Where a slide's screw leaves its end block, the bearing needs a cover that keeps its outer ring in place and hides the locknut. Take the bearing's outer side as datum; the block's face is 23 mm further out, and the cover should finish flush with it. The bore is 30 mm H7.

Only the outer ring, beyond 25 mm diameter, may be touched. The locknut turns with the screw. It is 18.5 mm across its corners and 11.4 mm high, and its M10 thread ends 13 mm from the datum. From there a 7.99 mm shaft runs out through the cover.

An M6 set screw with a 90° cone comes down through the block 11 mm from the datum. It must secure the cover without the fitter having to line anything up. Screw thrust never pushes outward on the cover. Make 400 a year; the face is visible.

With no thrust to carry, the cover can be a light aluminium turning, 29.97 mm across and 23 mm long. A V-groove all the way round lets the set screw's cone find its place however the cover is turned. The groove's centre is 11.2 mm from the bearing, 0.2 mm further out than the screw, so tightening wedges the cover against the outer ring.

A relief 25 mm wide and 1 mm deep keeps it off everything but that ring. Behind it a 20 mm recess, 14.5 mm deep, clears the locknut's corners by about 0.75 mm and the end of the thread by 1.5 mm. That leaves 2.5 mm of wall under the groove. The shaft passes through an 8.3 mm bore, about 0.15 mm clear all round, which keeps coarse dirt out. Only the visible face is powder coated; on the outside diameter, coating would spoil the fit.

The part in FreeCAD (millimetres):

```python
"""Bearing cover. z = 0 bears on the outer ring. The cover screw's cone finds the groove however the cover is turned."""

import FreeCAD as App
import Part
from FreeCAD import Vector

BREAK = 0.5  # chamfer on machined edges and lead-ins
SMALL_BREAK = 0.3  # lead-in where there is little room
SLIP = 0.03  # play of what is pushed into a bored seat
M6 = 6
DIMPLE_DEPTH = 2.5  # of the 90 degree groove that takes the set screw's cone
DIMPLE_OFFSET = 0.2  # so that the cone wedges its piece home
BLOCK_L = 50
BORE = 30  # H7, for the bearing and this cover
CAP_PITCH = 26
BEARING_X = 23
ABUTMENT_D, ABUTMENT_RELIEF = 25, 1  # the cover touches the outer ring only
COVER_L, COVER_BORE, COVER_RECESS_D, COVER_RECESS = BEARING_X, 8.3, 20, 14.5
COVER_SCREW_X = (BLOCK_L - CAP_PITCH) / 2
COVER_GROOVE_AT, COVER_GROOVE_D = BEARING_X - COVER_SCREW_X + DIMPLE_OFFSET, BORE - SLIP - 2 * DIMPLE_DEPTH


def turned(outline):
    """A solid of revolution about z, from its (diameter, z) corners."""
    points = [Vector(d / 2, 0, z) for d, z in outline]
    face = Part.Face(Part.makePolygon(points + points[:1]))
    return face.revolve(Vector(0, 0, 0), Vector(0, 0, 1), 360)


outside = BORE - SLIP
cover = Part.makeCylinder(outside / 2, COVER_L)
cover = cover.makeChamfer(BREAK, [e for e in cover.Edges if isinstance(e.Curve, Part.Circle)])
cover = cover.cut(Part.makeCylinder(COVER_BORE / 2, COVER_L))
cover = cover.cut(Part.makeCylinder(COVER_RECESS_D / 2, COVER_RECESS))
cover = cover.cut(Part.makeCylinder(ABUTMENT_D / 2, ABUTMENT_RELIEF))
bore_edges = [e for e in cover.Edges
              if isinstance(e.Curve, Part.Circle) and abs(e.Curve.Radius - COVER_BORE / 2) < 1e-4]
cover = cover.makeChamfer(SMALL_BREAK, bore_edges)
cover = cover.cut(turned([(COVER_GROOVE_D, COVER_GROOVE_AT),
                          *[(COVER_GROOVE_D + M6, COVER_GROOVE_AT + side * M6 / 2) for side in (-1, 1)]]))

result = cover
Part.show(result)
```
